Two hoops that protect an underwater vehicle's antennas stand on clamps round its hull; this is the upper half of such a clamp. From the hull's axis: the tube is 155 mm in diameter, with a 1 mm rubber strip between. The lower half is drawn up by M5 bolts 94 mm to either side, and its lugs end 2 mm below the axis. The hoops are flat plates whose inner faces stand 25 mm either side of the middle, each held by one M5 screw 92 mm above the axis. A hook in the hoops can pull this clamp upwards with 860 N. It lives in sea water, and 40 a year are wanted.

A half ring with lugs and a raised seat, all of one section, can be milled from plate in 6061-T6. It is tumbled and hard-anodised for the sea.

The bore is 157 mm to take the rubber, the wall 6 mm and the width 25 mm. The half stops 2 mm above the axis, so 4 mm stays open between the halves and the bolts grip the hull before the lugs meet.

The lugs are 8 mm thick. From the hook each bolt carries 430 N, about 10 mm from the ring: 4,300 / (25 x 8²/6) = 16 MPa. As the lugs never meet, tightening bends them too: 1 N m, beyond any drag of the nut, pulls an M5 with about 1,000 N, and both together give at most 14,300 / 267 = 54 MPa. That is enough to hold the clamp down against the hook; an M5's full torque, about four times as much, could bend the 6 mm wall beside the lugs. Under the hook's pull the weakest spot is the wall beside the raised seat, 67 mm from the bolt: with no support from the hull it would carry 28,800 / (25 x 6²/6) = 192 MPa, against a yield of 240 MPa. Fillets of 5 mm ease the roots, and the outer corners are rounded to 10 mm.

A block 50 mm wide rises to 101 mm and gives both hoops a flat side to lie on. Its M5 threads are 12 mm deep, more than twice their diameter, and still leave solid metal between them.

The model, in CadQuery:

```python
"""Upper clamp."""

import math
import cadquery as cq

HULL_D = 155
HULL_R = HULL_D / 2
CLAMP_WIDTH = 25
CLAMP_LINER = 1
CLAMP_WALL = 6
CLAMP_GAP = 4
CLAMP_R = HULL_R + CLAMP_LINER
LUG_Y, LUG_R, LUG_THICK, LUG_BOLT_Y, CLAMP_FILLET = 106, 10, 8, 94, 5
SADDLE_WIDTH, SADDLE_TOP, FOOT_Z = 50, 101, 92
TAP_DRILL = {3: 2.5, 4: 3.3, 5: 4.2, 6: 5, 8: 6.8, 10: 8.5}
PITCH = {3: 0.5, 4: 0.7, 5: 0.8, 6: 1, 8: 1.25, 10: 1.5}
LUG_TOP = CLAMP_GAP / 2 + LUG_THICK


def tapped(size, depth):
    """A tapped hole in the port side of the saddle, with its drill point."""
    d = TAP_DRILL[size]
    face = SADDLE_WIDTH / 2
    thread_end = face - depth
    drill_end = thread_end - 2 * PITCH[size]
    return (
        cq.Workplane("YZ", origin=(0, 0, FOOT_Z))
        .polyline([
            (face, 0),
            (face, size / 2),
            (thread_end, size / 2),
            (thread_end, d / 2),
            (drill_end, d / 2),
            (drill_end - 0.3 * d, 0),
        ])
        .close()
        .revolve(360, (0, 0), (1, 0))
    )


saddle = (
    cq.Workplane("YZ")
    .center(0, SADDLE_TOP / 2)
    .rect(SADDLE_WIDTH, SADDLE_TOP)
    .extrude(CLAMP_WIDTH / 2, both=True)
    .edges("|X").edges(">Z")
    .fillet(2)
)
lugs = cq.Workplane("XY").box(CLAMP_WIDTH, 2 * LUG_Y, 2 * LUG_TOP)
bore = cq.Workplane("YZ").circle(CLAMP_R).extrude(CLAMP_WIDTH, both=True)
below = (
    cq.Workplane("YZ")
    .center(0, CLAMP_GAP / 2 - LUG_Y / 2)
    .rect(3 * LUG_Y, LUG_Y)
    .extrude(CLAMP_WIDTH, both=True)
)


def is_root(edge):
    """Where the lugs and the saddle meet the ring."""
    c = edge.Center()
    return abs(math.hypot(c.y, c.z) - CLAMP_R - CLAMP_WALL) < 0.01 and c.z > 1


clamp = (
    cq.Workplane("YZ")
    .circle(CLAMP_R + CLAMP_WALL)
    .extrude(CLAMP_WIDTH / 2, both=True)
    .union(lugs)
    .union(saddle)
    .edges("|X")
    .filter(is_root)
    .fillet(CLAMP_FILLET)
    .cut(bore)
    .cut(below)
    .edges("|Z")
    .filter(lambda e: abs(e.Center().y) > LUG_Y - 1)
    .fillet(LUG_R)
)

lug_bolts = (
    cq.Workplane("XY")
    .pushPoints([(0, -LUG_BOLT_Y), (0, LUG_BOLT_Y)])
    .circle(5.5 / 2)
    .extrude(LUG_TOP)
)
saddle_hole = tapped(5, 12)

result = clamp.cut(lug_bolts).cut(saddle_hole).cut(saddle_hole.mirror("XZ"))
```
